This cross-wall of a triangular satellite body with cut corners holds the fuel tank, 140 kg when full, which at launch pulls away from it at 6 g with 2 g across, its head steadied sideways by a shelf 940 mm higher. Measured from the body's axis, it fills the 20 mm gap between lower and upper corner posts (faces 498 mm out; two M5 threads in each lower post, 490 out and 44 apart), and meets on each face an outer sheet 344 out (M4 at ±100 and ±310), a bar below (M5 threads 276 out at ±260) and a shear angle above (nine M5 screws 260 out, 75 apart), which a panel ties to the upper posts, while the tank brings a 30 mm spigot and eight M6 threads on a 244 mm circle. Past it run two 15 × 6 mm heat pipes per face at ±127, 282 out and fitted from outside, 9.4 mm fuel lines 380 out in each corner and 310 out in one, and a harness needing 44 mm, 450 out in each corner; 35 a year.

The tank's pull alone is 140 × 9.81 × 6 = 8.2 kN, about 1 kN on each of eight M6 screws, and it must travel from a 244 mm circle out to the shear angles, whose panels pass it on to the corner posts. That calls for a stiff plate, so I mill it from 20 mm 6061-T6, which fills the gap between the posts. The 2 g across, 140 × 9.81 × 2 = 2.7 kN, is shared about evenly with the shelf at the tank's head, so the eight screws need not keep the tank upright alone.

Triangular pockets 18 mm deep leave a 2 mm floor and 5 mm ribs. The flat underside lies on a vacuum table, and 9 mm pocket corners let a 12 mm cutter through. Rows of 65 mm put the ribs' nodes 75 mm apart, so the shear angles' threads fall into solid nodes. Pockets are left out round the tank's screws, the harness holes and the line holes.

The heat pipes get 18 mm slots that are open to the edge, because they come in from outside. Screws for the posts and bars are sunk 8 mm, so that the upper posts and shear angles can lie flat.

The part in build123d (millimetres):

```python
"""Middle bulkhead."""

import math
from types import SimpleNamespace
from build123d import *

FACES, CORNERS = (60, 180, 300), (0, 120, 240)  # degrees, turned from -y; the corner with two fuel lines comes first
FLANK = 282
CORNER = 498
RADIATOR = 345
BULKHEAD_T = 20
FLOOR_T = 2
END_SCREWS = [(x, 8 - CORNER) for x in (-22, 22)]
BAR_W = 12
BAR_FIX = 260
CLEAT = SimpleNamespace(wide=30, high=18, foot=2.5, web=5, long=630, row=10, rib=260, screws=range(-300, 301, 75))
RADIATOR_T = 0.8
RADIATOR_SCREWS = (-310, -100, 100, 310)
PIPE = (15, 6)
PIPE_X = 127
DECK_HOLE = 12
HARNESS_D, HARNESS_UP, HARNESS_DOWN = 44, 450, 240  # cable ways: their diameter, and how far out they lie in this bulkhead and in the lowest one
TANK_PCD = 244
TANK_SCREWS = 8
RISER_R = 380
FILL_R = 310
PITCH = {2.5: 0.45, 3: 0.5, 4: 0.7, 5: 0.8, 6: 1, 8: 1.25, 10: 1.5, 12: 1.75, 16: 2}
CLEAR = {2.5: 2.9, 3: 3.4, 4: 4.5, 5: 5.5, 6: 6.6, 8: 9}
HEAD = {3: 5.5, 4: 7, 5: 8.5, 6: 10, 8: 13}
UP = (0, 0, 1)
DOWN = (0, 0, -1)
ON_BASE = (Align.CENTER, Align.CENTER, Align.MIN)
COS30 = math.cos(math.radians(30))


def turned(point, angle):
    """A point of the plane, turned about the origin."""
    c, s = math.cos(math.radians(angle)), math.sin(math.radians(angle))
    return point[0] * c - point[1] * s, point[0] * s + point[1] * c


def around(points, angles=CORNERS):
    return [turned(p, a) for a in angles for p in points]


def bolt_circle(pcd, count=4, start=45):
    return [turned((pcd / 2, 0), start + 360 * i / count) for i in range(count)]


def level(points, z):
    return [(x, y, z) for x, y in points]


def half_corner(face, corner):
    """Half the width of a cut corner."""
    return (face - corner / 2) / COS30


def hexagon(face, corner):
    """The body's section: a triangle with cut corners."""
    return around([(-half_corner(face, corner), -corner), (half_corner(face, corner), -corner)])


def outline(points, radius=0, plane=Plane.XY):
    with BuildSketch(plane) as sketch:
        turn = sum(a[0] * b[1] - a[1] * b[0] for a, b in zip(points, points[1:] + points[:1]))
        Polygon(*(points if turn > 0 else points[::-1]), align=None)
        if radius:
            fillet(sketch.vertices(), radius)
    return sketch.sketch


def drill(spots, way, d, depth):
    with Locations(*[Plane(spot, z_dir=way) for spot in spots]):
        Cylinder(d / 2, depth, align=ON_BASE, mode=Mode.SUBTRACT)


def tap(spots, way, size, depth):
    """Blind threads, with the tap drill two pitches deeper."""
    drill(spots, way, size, depth)
    drill(spots, way, size - PITCH[size], depth + 2 * PITCH[size])


def counterbore(spots, way, size, depth, sunk):
    drill(spots, way, CLEAR[size], depth)
    drill(spots, way, HEAD[size] + 1, sunk)


def isogrid(row, face, corner, keep, z, rib=5, radius=9):
    """Triangular pockets inside a hexagon, but for those that touch a circle (x, y, r) of keep."""
    side, cells = row / COS30, []
    for j in range(-7, 7):
        for i in range(-12, 13):
            way = 1 if (i + j) % 2 else -1
            x, y = i * side / 2, (j + 0.5) * row - way * row / 6
            tips = [(x + u, y + v) for u, v in around([(0, way * 2 * row / 3)])]
            inside = all(-turned(p, -a)[1] <= limit + 0.1 for p in tips for angles, limit in ((FACES, face), (CORNERS, corner)) for a in angles)
            free = all(max(-way * v for _, v in around([(kx - x, ky - y)])) > row / 3 + r - rib / 2 for kx, ky, r in keep)
            if inside and free:
                cells.append(Location((x, y, z), (0, 0, 90 * way)))
    return repeated(outline(bolt_circle(4 * (row / 3 - rib / 2), 3, 0), radius), cells)


def repeated(sketch, places):
    return Sketch([place * sketch.face() for place in places])


def oblong(width, length, radius=0):
    return outline([(i * width / 2, j * length / 2) for i, j in ((-1, -1), (1, -1), (1, 1), (-1, 1))], radius)


def kept(points, radius):
    return [(x, y, radius) for x, y in points]


def edge_taps(angles, distance, xs, z, size, depth):
    """Threads in the edges of a bulkhead."""
    for angle in angles:
        tap([(*turned((x, -distance), angle), z) for x in xs], (*turned((0, 1), angle), 0), size, depth)


SHELL_IN = RADIATOR - RADIATOR_T, CORNER - RADIATOR_T - 0.5  # how far out this bulkhead's faces and corners lie, inside the outer sheets
CLEAT_SCREWS = around([(x, -CLEAT.rib) for x in CLEAT.screws], FACES)  # in the nodes of the bulkheads' ribs
SKIRT_SCREWS = bolt_circle(TANK_PCD, TANK_SCREWS, 22.5)
BAR_TOPS = around([(x, BAR_W / 2 - FLANK) for x in (-BAR_FIX, BAR_FIX)], FACES)
RISERS, UPWAYS, DOWNWAYS = (around([(0, -r)]) for r in (RISER_R, HARNESS_UP, HARNESS_DOWN))
LINE_WAYS = RISERS + [(0, -FILL_R)]
CLEAT.section = [(0, 0), (CLEAT.wide, 0), (CLEAT.wide, CLEAT.foot), (CLEAT.web, CLEAT.foot), (CLEAT.web, CLEAT.high), (0, CLEAT.high)]

slots = around([(x, -r) for x in (-PIPE_X, PIPE_X) for r in (FLANK, RADIATOR - 30)], FACES)
keep = [(0, 0, 20)] + kept(BAR_TOPS + SKIRT_SCREWS, 8) + kept(LINE_WAYS + slots, 10) + kept(UPWAYS, 26)
with BuildPart() as piece:
    extrude(outline(hexagon(*SHELL_IN), 4), BULKHEAD_T)
    extrude(repeated(oblong(PIPE[0] + 3, 140, 8), [Rot(0, 0, a) * Pos(x, -FLANK - 63) for a in FACES for x in (-PIPE_X, PIPE_X)]), BULKHEAD_T, mode=Mode.SUBTRACT)
    counterbore(level(BAR_TOPS, BULKHEAD_T), DOWN, 5, BULKHEAD_T, 8)
    counterbore(level(around(END_SCREWS), BULKHEAD_T), DOWN, 5, BULKHEAD_T, 8)
    drill(level(SKIRT_SCREWS, 0), UP, CLEAR[6], BULKHEAD_T)
    drill([(0, 0, 0)], UP, 30, BULKHEAD_T)
    drill(level(LINE_WAYS, 0), UP, DECK_HOLE, BULKHEAD_T)
    drill(level(UPWAYS, 0), UP, HARNESS_D, BULKHEAD_T)
    edge_taps(FACES, SHELL_IN[0], RADIATOR_SCREWS, 10, 4, 11)
    tap(level(CLEAT_SCREWS, BULKHEAD_T), DOWN, 5, 11)
    extrude(isogrid(65, RADIATOR - 16, CORNER - 20, keep, FLOOR_T), BULKHEAD_T, mode=Mode.SUBTRACT)

result = piece.part
```
